The rod links an air cylinder's piston to its tool plate, pushes with 1,963 N and sees jolts of 7.6 kN at the ends of its stroke. From its front end: the plate has a seat 16.2 mm wide and 2 mm deep for it; with the rod drawn in, the cylinder's front begins 14 mm back, and from there on two U-ring seals and a bush, all for a 20 mm rod, run on it and are slid on over the front end; 91 mm back it bears on a 2.5 mm washer, then enters a piston 4.5 mm deep, both with 14 mm bores. An M10 bolt enters each end by 16.5 mm, and the plate's is tightened to 43 N m with only the gap between plate and cylinder to hold the rod by. We build 1,200 cylinders a year.

Seals and bush need a hard, smooth surface, so the rod is turned from C45, ground, chromed and polished.

To hold it against 43 N m, a hexagon is milled just behind the plate. It measures 17 mm across flats and so 19.6 mm over its corners, inside the rod's own diameter: seals and bush still pass. There is 8.8 mm of room for an 8 mm spanner. A 30° ramp then leads from a 16.8 mm waist up to the full diameter and opens the seals gently. It ends 0.6 mm before the cylinder's front.

The front neck is 16 mm in its 16.2 mm seat, so the rod can find its own centre before it is clamped. It is 2.5 mm long, which keeps the shoulder off the plate.

The rear spigot is 6.5 mm long. It reaches 4 mm into the piston and stops 0.5 mm short, so the bolt clamps piston and washer on the shoulder. Both threads are 20 mm deep.

The part in FreeCAD (millimetres):

```python
"""Piston rod."""

from math import cos, pi, radians, sin, tan
import FreeCAD as App
import Part
from FreeCAD import Vector

STROKE = 50
ROD_D = 20
PLATE_GAP = 22
RUN_FIT = 0.03
EDGE, LEAD = 0.3, 0.5  # broken edge, lead-in chamfer
DRILL_POINT = 140
M10 = (10, 1.5, 8.5)
FRONT_SEAT = 10.5
ROD_THREAD, ROD_DRILL = 20, 24
PLATE_SEAT, NECK_L = 2, 2.5  # the rods' necks bear on the floors of seats in the plate
ROD_NECK_D = 16
ROD_X = -PLATE_GAP - PLATE_SEAT
HEX_AF, HEX_END, WAIST_D, RAMP_ANGLE = 17, 9, 16.8, 30  # flats for a spanner 8 thick, and a ramp for the seals
WAIST_Z = HEX_END + (ROD_D - WAIST_D) / 2
RAMP_END = WAIST_Z + (ROD_D - WAIST_D) / 2 / tan(radians(RAMP_ANGLE))
SPIGOT_D, SPIGOT_L = 14, 6.5
BUMPER_T = 4.5
SHOULDER_L = 2
HOLDER_X = FRONT_SEAT + SHOULDER_L + BUMPER_T + STROKE
ROD_SHOULDER = HOLDER_X - ROD_X
ROD_L = ROD_SHOULDER + SPIGOT_L


def turned(corners):
    """A solid turned about Z, from corners (diameter, station)."""
    points = [Vector(0, d / 2, z) for d, z in corners]
    half = Part.Face(Part.makePolygon(points + points[:1]))
    return half.revolve(Vector(0, 0, 0), Vector(0, 0, 1), 360)


def tapped_hole(thread, length, depth, mouth=EDGE):
    """A tapped hole down -z that ends in the drill's point."""
    top, d = thread[0], thread[2]
    return turned([(0, 0), (top + 2 * mouth, 0), (top, -mouth), (top, -length), (d, -length),
                   (d, -depth), (0, -depth - d / 2 / tan(radians(DRILL_POINT / 2)))])


d, spigot = ROD_D - RUN_FIT, SPIGOT_D - RUN_FIT
rod = turned([(0, 0), (ROD_NECK_D - 2 * EDGE, 0), (ROD_NECK_D, EDGE), (ROD_NECK_D, NECK_L), (d - 2 * LEAD, NECK_L),
              (d, NECK_L + LEAD), (d, HEX_END), (WAIST_D, WAIST_Z), (d, RAMP_END),
              (d, ROD_SHOULDER - EDGE), (d - 2 * EDGE, ROD_SHOULDER), (spigot, ROD_SHOULDER),
              (spigot, ROD_L - LEAD), (spigot - 2 * LEAD, ROD_L), (0, ROD_L)])

hex_r = HEX_AF / 2 / cos(pi / 6)
hex_points = [Vector(hex_r * cos(i * pi / 3), hex_r * sin(i * pi / 3), 0) for i in range(6)]
hexagon = Part.Face(Part.makePolygon(hex_points + hex_points[:1])).extrude(Vector(0, 0, WAIST_Z))
rod = rod.cut(Part.makeCylinder(ROD_D, WAIST_Z).cut(hexagon))

hole = tapped_hole(M10, ROD_THREAD, ROD_DRILL)
rod = rod.cut(hole.rotated(Vector(0, 0, 0), Vector(1, 0, 0), 180))
rod = rod.cut(hole.translated(Vector(0, 0, ROD_L)))

result = rod
Part.show(result)
```
